Each end of a floor scrubbing roller needs a piece that centres it on a bearing unit and passes on the drive. Depths are measured inward from the roller's end plane.
- Roller tube: 45 outside, 41 bore, starting at depth 2. A pile sleeve of 45 bore covers it up to the end plane.
- A fixed bearing barrel of 28 mm reaches in to depth 13 at one end of the roller and 10 at the other.
- From there a turning hexagon shaft, 14 across flats with corners turned to 15.8, ends at depth 31 in a 4.5 mm long point.
- The nearest frame wall stands 1 mm outside the end plane.
- Staff push the roller on along its axis, without seeing the shaft, up to 6 mm off centre.
- Torque: 1.05 N m, 2.6 N m at a jam.
- Water, detergent and hair.
- 4,000 a year.

The brief asks for a cup over the bearing barrel with a hexagon socket at its bottom. That is one moulding in ABS, with the mouth on the core.

The cup's bore is about 36 mm and its floor lies at depth 15, at least 2 mm behind the barrel. The barrel's inner end thus sits inside the roller, where hair has a long way to reach it. The outside, 41 mm less a little play, is bonded into the tube, and a 2 mm flange fills the space before the tube's end. The flange is only 43.8 mm across, so that the gate's mark stays under the sleeve.

A 45 degree funnel, 20.4 mm wide, catches the shaft's point when the roller comes in off centre. Behind it the hexagon bears over about 9.6 mm. A jam presses its faces with 2,600 / (6 × 9.6 × 3.7² / 3) = 10 MPa, which ABS takes.

The model, in FreeCAD:

```python
"""Roller end. A cup that goes over the bearing housing, with a socket for the shaft's hexagon; z outward from the roller's end."""

import math
import FreeCAD as App
import Part
from FreeCAD import Vector

WALL, THIN = 3, 2.5
DRAFT = 0.6
GATE_MARK = 0.6
THIN_COVE = 1.2
ROOT = 0.75
ROLLER_L = 440
TUBE_D = 45
FRAME_X = 224
HOUSING_L = 20
HOUSING_FLANGE = (41, 3)
HOUSING_X = FRAME_X + HOUSING_FLANGE[1]
HEX = (14, 17)
FUNNEL = 3
Z = Vector(0, 0, 1)


def slope(height, angle=DRAFT):
    return height * math.tan(math.radians(angle))


def outline(points):
    """A wire through corners (u, v) or (u, v, radius)."""
    edges, ends = [], []
    for k, (u, v, *r) in enumerate(points):
        p = Vector(u, v, 0)
        a, b = ((Vector(*points[(k + way) % len(points)][:2], 0) - p).normalize() for way in (-1, 1))
        if r and r[0]:
            half = a.getAngle(b) / 2
            run = r[0] / math.tan(half)
            middle = p + (a + b).normalize() * (r[0] / math.sin(half) - r[0])
            ends.append((p + a * run, p + b * run, Part.Arc(p + a * run, middle, p + b * run).toShape()))
        else:
            ends.append((p, p, None))
    for (_, start, arc), (end, _, _) in zip(ends, ends[1:] + ends[:1]):
        if arc:
            edges.append(arc)
        if (end - start).Length > 1e-6:
            edges.append(Part.LineSegment(start, end).toShape())
    return Part.Wire(edges)


def hexagon(flats, r=0):
    return [(flats / math.sqrt(3) * math.cos(k * math.pi / 3), flats / math.sqrt(3) * math.sin(k * math.pi / 3), r) for k in range(6)]


def along_z(flats, r, z0, z1, draft):
    """A hexagon with round corners from one level to another; it narrows on the way by the draft."""
    inset = slope(abs(z1 - z0), draft)
    start = outline(hexagon(flats, r)).translated(Vector(0, 0, z0))
    end = outline(hexagon(flats - 2 * inset, r - inset)).translated(Vector(0, 0, z1))
    return Part.makeLoft([start, end], True, True)


def rounded(solid, r):
    """A solid whose lower end has its rim rounded."""
    end = min(solid.Faces, key=lambda f: f.CenterOfMass.z)
    return solid.makeFillet(r, end.Edges)


def roots(part, z):
    """The edge round the boss that stands on the floor's underside."""
    return [e for e in part.Edges if isinstance(e.Curve, Part.Circle)
            and abs(e.Curve.Center.z - z) < 0.01 and e.Curve.Radius < HEX[0]]


def rod(at, way, d, length, draft):
    """A round boss or hole from a point; it narrows on the way by the draft."""
    return Part.makeCone(d / 2, d / 2 - slope(length, draft), length, at, way)


def turned(points):
    """A half section of (radius, z), revolved about z."""
    section = Part.Face(outline(points).rotated(Vector(0, 0, 0), Vector(1, 0, 0), 90))
    return section.revolve(Vector(0, 0, 0), Z, 360)


r, floor = TUBE_D / 2 - 2, HOUSING_X - ROLLER_L / 2 - HOUSING_L - 2
tip = floor + 1 - HEX[1] - 0.2
down = Vector(0, 0, -1)

cup = turned([(0, floor), (r - 2.7, floor, THIN_COVE), (r - 2.4, 0), (TUBE_D / 2 - GATE_MARK, 0), (TUBE_D / 2 - GATE_MARK, -2), (r - 0.02, -2), (r - 0.18, floor - THIN, THIN_COVE + THIN), (0, floor - THIN)])
cup = cup.fuse(rod(Vector(0, 0, floor - 1), down, HEX[0] + 2 * FUNNEL + 5.5, FUNNEL + 1, 45)).removeSplitter()
cup = cup.makeFillet(THIN_COVE, roots(cup, floor - THIN))
cup = cup.fuse(rounded(along_z(HEX[0] + 5, THIN_COVE + THIN, floor - 1, tip - THIN, DRAFT), WALL)).removeSplitter()
cup = cup.cut(rounded(along_z(HEX[0] + 0.45, THIN_COVE, floor, tip, 0.55), ROOT))
cup = cup.cut(rod(Vector(0, 0, floor), down, HEX[0] + 2 * FUNNEL + 0.4, FUNNEL + 1, 45))

result = cup.removeSplitter()
Part.show(result)
```
